A mixture cable has to end somewhere firm. Its conduit, just under 6 mm across, arrives square to a 2 mm aluminium sheet with a 12.5 mm hole; its 1.6 mm wire goes on to a lever on the other side. Your part fixes the conduit to the sheet, using our stock M12 x 1.25 thin nut, 6 mm high, on the conduit's side.

Datum: the sheet's lever-side face, on the hole's axis. The lever's eye swings from 24 to 74 mm in front of it, and the wire tilts up to 11 degrees. Keep everything within 18 mm of the datum on that side.

The cable pushes and pulls with 44 N. The conduit must not slip either way, yet a dealer must be able to replace it with a hexagon key. Vibration and damp. 200 a year.

The wire pulls the conduit toward the lever and pushes it away again, so the conduit needs a stop one way and a grip the other.

The anchor is a hollow bolt, turned from 18 mm hexagon bar in free-cutting steel and zinc plated against damp. Its 8.5 mm threaded stem passes the 2 mm sheet and the 6 mm nut with 0.5 mm to spare. The 10.5 mm head stands on the lever's side, within the 18 mm allowed.

A 6 mm bore enters from the stem and ends on a shoulder 8 mm inside the head. That takes the pull. An M4 set screw through one flat, 4 mm from the bearing face, grips the conduit against the push. It has 6 mm of thread there. Screw and nut go in with removable thread locker, as nothing else keeps them from shaking loose; a hexagon key still undoes the screw.

Beyond the shoulder the wire has a 3 mm way with a 1 mm flare at its mouth, so the 1.6 mm wire can tilt by 11 degrees without rubbing on an edge.

The model, in build123d:

```python
"""Cable anchor."""

import math
from build123d import *

LEAD_IN = 0.5
ANCHOR_D = 12
ANCHOR_AF = 18
ANCHOR_HEAD_L = 10.5
ANCHOR_THREAD_L = 8.5
ANCHOR_BORE = 6
ANCHOR_RELIEF = (10.2, 1.9)
ANCHOR_SHOULDER, ANCHOR_WIRE_D, ANCHOR_FLARE = 8, 3, 1  # the first from the head's bearing face
ANCHOR_SCREW_AT = 4
Y = Vector(0, 1, 0)
Z = Vector(0, 0, 1)


def drill(at, way, *steps, lead_in=0):
    """Cuts a stepped hole into the piece being built; steps are (diameter, depth)."""
    corners, top = [(0, 0), (steps[0][0] / 2 + lead_in, 0)] if lead_in else [(0, 0)], lead_in
    for d, depth in steps:
        corners, top = [*corners, (d / 2, top), (d / 2, depth)], depth
    revolve(Plane(at, z_dir=way) * half_section([*corners, (0, top)]), Axis(at, way), mode=Mode.SUBTRACT)


def half_section(points):
    """A turned piece's half section, from (radius, z) corners."""
    with BuildSketch(Plane.XZ, mode=Mode.PRIVATE) as section:
        with BuildLine():
            Polyline(points, close=True)
        make_face()
    return section.sketch


def hexagon(af, z0, z1, chamfered=(True, True)):
    """A length of hexagon bar, corners on X, with its ends turned to 30 degrees."""
    r, corner = af / 2, af / math.sqrt(3) + 0.2
    drop = (corner - r) * math.tan(math.radians(30))
    with BuildPart(mode=Mode.PRIVATE) as bar:
        with BuildSketch(Plane.XY.offset(z0)):
            RegularPolygon(r, 6, major_radius=False)
        extrude(amount=z1 - z0)
        revolve(half_section([(0, z0), (r, z0), (corner, z0 + drop * chamfered[0]), (corner, z1 - drop * chamfered[1]), (r, z1), (0, z1)]), Axis.Z, mode=Mode.INTERSECT)
    return bar.part


def threaded_end(d, z0, length, relief):
    """(radius, z) corners of a threaded stem that stands on a shoulder at z0: relief, thread, chamfer."""
    root, width = relief
    step = (d - root) / 2
    return [(root / 2, z0), (root / 2, z0 + width), (d / 2, z0 + width), (d / 2, z0 + length - step), (root / 2, z0 + length)]


ANCHOR_STEM = threaded_end(ANCHOR_D, 0, ANCHOR_THREAD_L, ANCHOR_RELIEF)

with BuildPart() as anchor:
    add(hexagon(ANCHOR_AF, -ANCHOR_HEAD_L, 0, (True, False)))
    revolve(half_section([(0, 0), *ANCHOR_STEM, (0, ANCHOR_THREAD_L)]), Axis.Z)
    drill((0, 0, ANCHOR_THREAD_L), -Z, (ANCHOR_BORE, ANCHOR_THREAD_L + ANCHOR_SHOULDER), lead_in=LEAD_IN)
    drill((0, 0, -ANCHOR_HEAD_L), Z, (ANCHOR_WIRE_D, ANCHOR_HEAD_L), lead_in=ANCHOR_FLARE)
    drill((0, ANCHOR_AF / 2, -ANCHOR_SCREW_AT), -Y, (4, ANCHOR_AF / 2))

result = anchor.part
```
